Between the copper and the steel of a motor's stator slot, this part keeps a 400 V inverter-fed winding from earthing. Measured by radius from the motor's axis, the slot's half width grows from 3.4 mm at 78.5 to 4.8 mm at 94.5, then bevels to 3.3 mm at the floor at 96; a wedge closes it up to 79.75, the stack is 220 mm long, and the coil runs straight for 5 mm beyond each end. It must leave room for 51 wires of 1.18 mm, live in varnish at up to about 130 °C, and be supplied at 72,000 a year.

At 72,000 a year, folding sheet slot by slot is slow work, so the liner is a drawn PET channel that is only cut to length. It follows the slot's flanks with 0.05 mm of play and starts just above the wedge.

Its wall is 0.6 mm. The outside corners have a radius of 2.7 mm, which clears the bevels at the slot's floor; inside, the radius is 2.1 mm, so no sharp fold presses on the enamel. About 108 mm² remains for the wires, which with their enamel, packed in squares of 1.26 mm, need 51 × 1.26² = 81 mm².

The length is 226 mm. The 3 mm beyond each end of the stack keeps copper away from the edge of the last sheet, and still ends before the coil starts to bend.

PET is good for about 130 °C over long times, so the liner has no reserve if the winding runs hotter than stated.

The part in CadQuery (millimetres):

```python
"""Slot liner."""

import math
import cadquery as cq

STACK = 220
SLOT = [(75, 1.5), (77, 1.5), (78.5, 3.4), (94.5, 4.8), (96, 3.3)]  # radius, half width
LINER_T, LINER_FOLD, LINER_PLAY, LINER_OUT, WEDGE_TOP = 0.6, 2.1, 0.05, 3, 79.8


def mirrored(points):
    """An outline from its half at positive y."""
    return [(x, -y) for x, y in points] + points[::-1]


def draft(height, angle=1):
    return height * math.tan(math.radians(angle))


SLOT_FLOOR, SLOT_LEAN = SLOT[-1][0], math.degrees(math.atan2(SLOT[3][1] - SLOT[2][1], SLOT[3][0] - SLOT[2][0]))


def slot_wall(inset):
    """The slot's flank from the wedge to its floor, moved in by inset."""
    width = lambda r: SLOT[2][1] + draft(r - SLOT[2][0], SLOT_LEAN) - inset
    return [(WEDGE_TOP, width(WEDGE_TOP)), (SLOT_FLOOR - inset, width(SLOT_FLOOR - inset))]


def slot_fill(inset, fold):
    """A solid that fills the slot up to its walls moved in by inset, with rounded corners at the floor."""
    points = mirrored(slot_wall(inset))
    section = cq.Sketch().polygon(points + points[:1]).vertices(">X").fillet(fold)
    return (
        cq.Workplane("XY", origin=(0, 0, -STACK / 2 - LINER_OUT))
        .placeSketch(section)
        .extrude(STACK + 2 * LINER_OUT)
    )


liner = slot_fill(LINER_PLAY, LINER_FOLD + LINER_T).cut(slot_fill(LINER_PLAY + LINER_T, LINER_FOLD))

result = liner
```
